Each pole of a three-pole breaker hangs on three short ties that bridge its bay in the rear panel. One design should serve all nine places, so 2700 a year.

The bay lies between the edges of two steel uprights, 126 apart and 6 thick. The pole's moulded base lies flat across uprights and ties, and is held from behind by two M12 bolts in each tie, 76 apart and centred in the bay. Rims on the base pass through the panel and leave at least 25 above the bolts' centre line and 28 below it. Behind the middle tie run two stainless stiffening ribs, 5 thick and 150 long, centred 22.5 above and below that line.

The middle tie passes between the pole's two terminals, each carrying 4000 A at 60 Hz. Racking the breaker in pulls hardest on its two bolts: allow 60% of 5000 / 3 N, or 1000 N.

Magnetism decides the material. With the steel uprights, a mild steel tie in the middle would close a ring round a single terminal at 4000 A, and the ring would heat. Stainless 304 breaks it. The top and bottom ties don't lie between the terminals, but sharing one part saves a second drawing and a possible mix-up.

The tie is a plain plate, 126 x 46 x 6. It fills the gap between the uprights and is flush with them, so the base lies flat. At 23 each side of the bolt line it stays clear of the rims.

Each bolt brings 500 N at 25 from the tie's end. Across the hole that gives 500 x 25 / 195 mm³ = 64 MPa, even without the ribs, which is well within 304's strength.

The laser cuts the outline and both 13.5 holes in one go. Their 1.5 of play takes up some movement from welding.

CAD program (FreeCAD, mm):

```python
"""Tie. Stainless, so that no magnetic ring closes round a single terminal."""

import FreeCAD as App
import Part
from FreeCAD import Vector

SIDES = (-1, 1)
BAY = 113  # from a pole's middle to the far edge of either upright
FRAME_T = 6
UPRIGHT_W = 50
TIE_H = 46
POLE_BOLT_X = 38
CLEAR = {4: 4.5, 5: 5.5, 6: 6.6, 8: 9, 10: 11, 12: 13.5}  # clearance holes
FRONT = Vector(0, 1, 0)


def drill(shape, places, way, d, depth):
    return shape.cut([Part.makeCylinder(d / 2, depth, at, way) for at in places])


length = 2 * (BAY - UPRIGHT_W)
tie = Part.makeBox(length, FRAME_T, TIE_H, Vector(-length / 2, 0, -TIE_H / 2))
tie = drill(tie, [Vector(s * POLE_BOLT_X, 0, 0) for s in SIDES], FRONT, CLEAR[12], FRAME_T)

result = tie
Part.show(result)
```
